Pilots tell the drone's front from its rear by coloured lights on the arms. This part is the red cover over one of those lights; it has to glow as a whole and be seen from the side.

The light comes through an 8 mm hole in a flat seat on an aluminium case. With the hole's centre as datum, the seat reaches 13 mm one way, to a wall 12 mm high, and 16 mm the other way, to the case's end. Across, it is 50 mm wide. Two M3 screws with 5.5 mm heads lie at 12 mm toward the case's end and 21 mm to either side. They must come out with the cover in place. Each stands in a notch, 13 mm deep, that takes away the seat's corner from 8.1 mm toward the case's end and 17.1 mm to the side. The notch's inner corner is rounded to 3.3 mm.

The cover has to keep water out of the hole. It sees sun, hail, crop chemicals and a hose. We use 120,000 a year.

Polycarbonate, coloured right through and injection-moulded, is tough enough for hail. It has to be a light-diffusing grade: a clear red one would let the light from the 8 mm hole straight through, and show a bright spot instead of a glowing cover. It has to be UV-stabilised too, because plain polycarbonate yellows and turns brittle in the sun. Its resistance to the customer's crop chemicals should be tested.

The cover is a hollow cap, 25 x 38 mm at its foot and 15 mm high. The height matters: the wall beside it is 12 mm, so the top 3 mm stand clear and show from that side too. The foot's 25 mm leaves half a millimetre to the wall.

The corners are rounded to 7 mm. Square ones would overhang the edge of both screw heads, and the screws could not be drawn out. They would also hang over the notches, where the rim would have almost nothing to stand on. At 7 mm the foot just stays on the seat.

Side walls and roof are about 2 mm, which moulds evenly and gives a bonding rim all round the hole. The sides taper 4° for the mould, and the top edge is rounded to 3 mm.

The model, in FreeCAD:

```python
"""Red lens."""

import FreeCAD as App
import Part
from FreeCAD import Vector
from math import radians, tan


def prism(half_x, half_y, r, height, draft):
    """A rounded rectangle drawn at z = 0 and extruded to height, narrowing by the draft."""
    inset = height * tan(radians(draft))
    x, y = half_x - r, half_y - r  # corner centres

    along_y = Part.Face(Part.makePolygon([
        Vector(-half_x, -y, 0),
        Vector(half_x, -y, 0),
        Vector(half_x - inset, -y, height),
        Vector(-half_x + inset, -y, height),
        Vector(-half_x, -y, 0),
    ])).extrude(Vector(0, 2 * y, 0))
    along_x = Part.Face(Part.makePolygon([
        Vector(-x, -half_y, 0),
        Vector(-x, half_y, 0),
        Vector(-x, half_y - inset, height),
        Vector(-x, -half_y + inset, height),
        Vector(-x, -half_y, 0),
    ])).extrude(Vector(2 * x, 0, 0))

    corners = []
    for k, (cx, cy) in enumerate([(x, y), (-x, y), (-x, -y), (x, -y)]):
        centre = Vector(cx, cy, 0)
        corner = Part.makeCone(r, r - inset, height, centre, Vector(0, 0, 1), 90)
        corner.rotate(centre, Vector(0, 0, 1), 90 * k)
        corners.append(corner)

    return along_y.multiFuse([along_x] + corners).removeSplitter()


lens = prism(12.5, 19, 7, 15, 4)
top_edges = [e for e in lens.Edges if e.BoundBox.ZMin > 15 - 0.01]
lens = lens.makeFillet(3, top_edges)
lens = lens.cut(prism(10.5, 17, 5, 13, 4))

result = lens
Part.show(result)
```
